Four of these hang the liquid tank of a crop-spraying drone from its legs. Each leg is a plain 20 mm tube that leans 21° from the vertical, its top towards the tank. The tank offers a level ledge; an M5 bolt comes up through it with its axis 33.7 mm inboard of the leg's axis, measured at the ledge's top face. Full tank, batteries and pump weigh about 16 kg together, and a full-thrust climb multiplies that by 2.3. Their centre of gravity lies some 20 mm off the middle between hangers 140 mm apart, so the worst one takes about 115 N. The height along the leg must be adjustable at assembly, the leg may not be drilled here, and the nut above the ledge can't be reached with a spanner. Yearly need is 4,000, in spray and fertiliser.

An undrilled leg and an adjustable height call for a friction clamp. I mould it in PA6-GF30, which doesn't corrode in fertiliser and gives ring, lug and nut seat in one piece.

The ring has a 20 mm bore with a slit on the outboard side. An M3 screw 16 mm from the leg's axis pinches it shut. The whole underside is cut level, 21° off square to the leg, so the lug lies flat on the ledge.

The lug is 15 mm wide and 4 mm thick under the nut. Cheeks on both sides of the bolt stand 8.05 mm apart at the nut, so they stop an M5 nut of 8 mm across flats from turning, and the bolt can be driven from below. They also work as ribs: the bare 4 mm lug would see about 115 × 20 / 40 = 58 MPa near the ring.

CAD program (CadQuery, mm):

```python
"""Tank clamp. The origin is on the leg's axis, level with the ledge's top face; z runs up the leg, 21° off the vertical, and x points outboard."""

import math
import cadquery as cq

DRAFT = 0.6
LEAD_IN = 0.5
CLEARANCE = {3: 3.4, 4: 4.5, 5: 5.5}
SKID_X = 270
SKID_Z = 16
LEG_LEAN = 21
LEG_D = 20
FITTING_D = 26
TANK_CLAMP_H, TANK_LUG_T, TANK_LUG_W, PINCH_SLIT, PINCH_EAR, PINCH_BOLT = 24, 4, 15, 1.6, 21, (16, 15)
NUT_TRAP = 8.05  # between the cheeks, where the M5 nut sits
LEDGE_Z = (252, 280)
TANK_BOLT_X = 135


def sin(angle):
    return math.sin(math.radians(angle))


def cos(angle):
    return math.cos(math.radians(angle))


def tan(angle):
    return math.tan(math.radians(angle))


TANK_CLAMP_UP = (LEDGE_Z[1] - SKID_Z) / cos(LEG_LEAN)
TANK_LUG = SKID_X - TANK_CLAMP_UP * sin(LEG_LEAN) - TANK_BOLT_X
LEVEL = cq.Plane(
    origin=(0, 0, 0),
    xDir=(cos(LEG_LEAN), 0, -sin(LEG_LEAN)),
    normal=(sin(LEG_LEAN), 0, cos(LEG_LEAN)),
)  # the horizontal, seen from a leg

low, reach = -FITTING_D / 2, (TANK_LUG + 7) * cos(LEG_LEAN)
height = TANK_CLAMP_H - low
trap = NUT_TRAP / 2 - (LEVEL.toWorldCoords((-TANK_LUG, 0, TANK_LUG_T)).z - low) * tan(DRAFT)

lug = (
    cq.Workplane("XY", origin=(-reach / 2, 0, low))
    .placeSketch(cq.Sketch().rect(reach, TANK_LUG_W).vertices().fillet(2))
    .extrude(height, taper=DRAFT)
    .cut(cq.Workplane(LEVEL).workplane(offset=TANK_LUG_T).rect(200, 200).extrude(100))
)

# cheeks keep the nut from turning
cheek_y0, cheek_y1 = trap, TANK_LUG_W / 2 - 0.2
cheeks = (
    cq.Workplane("XY", origin=((3 - reach) / 2, 0, low))
    .pushPoints([(0, s * (cheek_y0 + cheek_y1) / 2) for s in (-1, 1)])
    .rect(reach - 3, cheek_y1 - cheek_y0)
    .extrude(height - 3, taper=DRAFT)
)

ears = (
    cq.Workplane("XY", origin=(PINCH_EAR / 2, 0, low))
    .rect(PINCH_EAR, PINCH_SLIT + 2 * 4.2)
    .extrude(height, taper=DRAFT)
)

# a bore with a lead-in at its mouth
bore = (
    cq.Workplane("XZ")
    .polyline([
        (0, TANK_CLAMP_H),
        (LEG_D / 2 + LEAD_IN, TANK_CLAMP_H),
        (LEG_D / 2, TANK_CLAMP_H - LEAD_IN),
        (LEG_D / 2, low),
        (0, low),
    ])
    .close()
    .revolve(360, (0, 0, 0), (0, 1, 0))
)

slit = (
    cq.Workplane("XY", origin=(PINCH_EAR, 0, TANK_CLAMP_H))
    .workplane(invert=True)
    .rect(2 * PINCH_EAR, PINCH_SLIT + 2 * 0.3)
    .extrude(height, taper=DRAFT)
)

lug_hole = cq.Workplane(LEVEL).center(-TANK_LUG, 0).circle(CLEARANCE[5] / 2).extrude(TANK_LUG_T)
pinch_hole = cq.Workplane("XZ").center(*PINCH_BOLT).circle(CLEARANCE[3] / 2).extrude(FITTING_D, both=True)

clamp = (
    cq.Workplane("XY", origin=(0, 0, low))
    .circle((FITTING_D + 1) / 2)
    .extrude(height, taper=DRAFT)
    .union(lug)
    .union(cheeks)
    .union(ears)
    .cut(cq.Workplane(LEVEL).rect(200, 200).extrude(-100))
    .cut(bore)
    .cut(slit)
    .cut(lug_hole)
    .cut(pinch_hole)
)

result = clamp
```
